- Function: drive a toothed belt from a servomotor's shaft, at 1:1.
- Datum: the shoulder that the pulley sits against, on the motor side; outward is positive.
- Shaft: 22.008 mm diameter, ending at 23 mm in one of its two positions. Its key is 6 × 6 × 20 mm, centred at 11.5 mm and sunk 3.5 mm.
- Belt: HTD 8M, 20 mm wide, running from 1.7 to 21.7 mm. The other pulley has 26 teeth, 152 mm away, and guides the belt's outer edge.
- Motor, shaft and pulley go in together through a 76 mm opening, and the pulley enters the waiting belt with its outer end first.
- 24 Nm peak, 3,000 rpm, in a closed dry case.
- 1,200 a year, two per robot.

A 1:1 drive fixes 26 teeth, which gives an outside diameter of 26 × 8 / π − 1.37 = 64.84 mm. At peak torque the belt pulls 24 / 0.0331 = 725 N at the pitch line.

The belt has to slide on from the outer end, so that end stays open. One 71 mm rim, 1.5 mm thick, guides it on the motor side and still passes the 76 mm opening. The pulley is 23 mm wide, flush with the shaft end in the outer position, and leaves 21.5 mm of teeth for the 20 mm belt.

I use aluminium 7075-T6 for strength with little inertia. The blank is turned, the grooves are milled and the keyway is broached. The bore is 21.98 mm, so it grips the shaft by 0.028 mm. Warmed by 100 °C it grows about 0.05 mm and slides on up to its shoulder.

The part in CadQuery (millimetres):

```python
"""Motor pulley."""

import math
import cadquery as cq

LEAD = 0.3  # chamfer on turned edges
HUB_GRIP = 0.02  # how much under its nominal size the pulley is bored; at 120 degrees it slides on, up to its shoulder
KEY_W, KEY_H, KEY_DEPTH = 6, 6, 3.5

MOTOR_SEAT_D = 22
PULLEY_TEETH = 26
BELT_PITCH = 8
GROOVE_W = 5.5
GROOVE_DEPTH = 3.6
PULLEY_D = round(PULLEY_TEETH * BELT_PITCH / math.pi - 1.37, 2)
PULLEY_W, PULLEY_RIM_D, PULLEY_RIM_T = 23, 71, 1.5

pulley = (
    cq.Workplane("XY")
    .circle(PULLEY_RIM_D / 2)
    .extrude(PULLEY_RIM_T)
    .edges("%CIRCLE")
    .chamfer(LEAD)
    .faces(">Z")
    .workplane()
    .circle(PULLEY_D / 2)
    .extrude(PULLEY_W - PULLEY_RIM_T)
    .faces(">Z")
    .edges()
    .chamfer(LEAD)
    .faces(">Z")
    .workplane()
    .hole(MOTOR_SEAT_D - HUB_GRIP)
    .edges(cq.selectors.RadiusNthSelector(0))
    .chamfer(LEAD)
)

grooves = (
    cq.Workplane("XY", origin=(0, 0, PULLEY_RIM_T))
    .polarArray(PULLEY_D / 2, 0, 360, PULLEY_TEETH)
    .slot2D(2 * GROOVE_DEPTH, GROOVE_W)
    .extrude(PULLEY_W - PULLEY_RIM_T)
)

keyway = cq.Workplane("XY").box(
    MOTOR_SEAT_D / 2 - KEY_DEPTH + KEY_H + 0.3, KEY_W, PULLEY_W, centered=(False, True, False)
)

result = pulley.cut(grooves).cut(keyway)
```
